A wafer carrier for vacuum needs a rest under the wafer's middle, to keep the wafer off the metal plate if it is pressed down.

- Plate: aluminium, 3.5 mm thick, with a 3.0 mm through hole 18 mm from the wafer's centre.
- The wafer's underside lies 1 mm above the plate, level with the supports at its edge.
- Contact must be flat and free of metal. The wafer can be at 120 °C and weighs 0.53 N.
- The rest must stay in place without glue, and come out from below when worn.
- Sixty a year.

The rest is a flat button on a stem, turned from PPSU rod. The plastic stands 120 °C, and sixty a year don't pay for a mould.

The button is exactly 1 mm thick, so its top lies level with the edge supports and the wafer stays flat. Its diameter of 6 mm is twice the stem's, which leaves a 1.5 mm shoulder all round to seat on the plate.

The stem is 3.05 mm in a 3.0 mm hole, so it holds by its press fit. A 0.3 mm chamfer starts it. It is 2.8 mm long in a 3.5 mm plate: nothing stands out underneath, and a pin pushed up from below drives the rest out.

CAD program (OpenSCAD, mm):

```openscad
// Centre rest.

$fn = 96;

edge = 0.3;  // broken edge
rest_d = 6;
ledge_t = 1;
// the rest is pressed in, and pushed out from below when worn
stem_d = 3;
stem_l = 2.8;
stem_press = 0.05;

stem_r = (stem_d + stem_press) / 2;

// The half section of the turned piece
module half_section() {
    polygon([
        [0, -stem_l],
        [stem_r - edge, -stem_l],
        [stem_r, -stem_l + edge],
        [stem_r, 0],
        [rest_d / 2, 0],
        [rest_d / 2, ledge_t],
        [0, ledge_t]
    ]);
}

rotate_extrude() half_section();
```
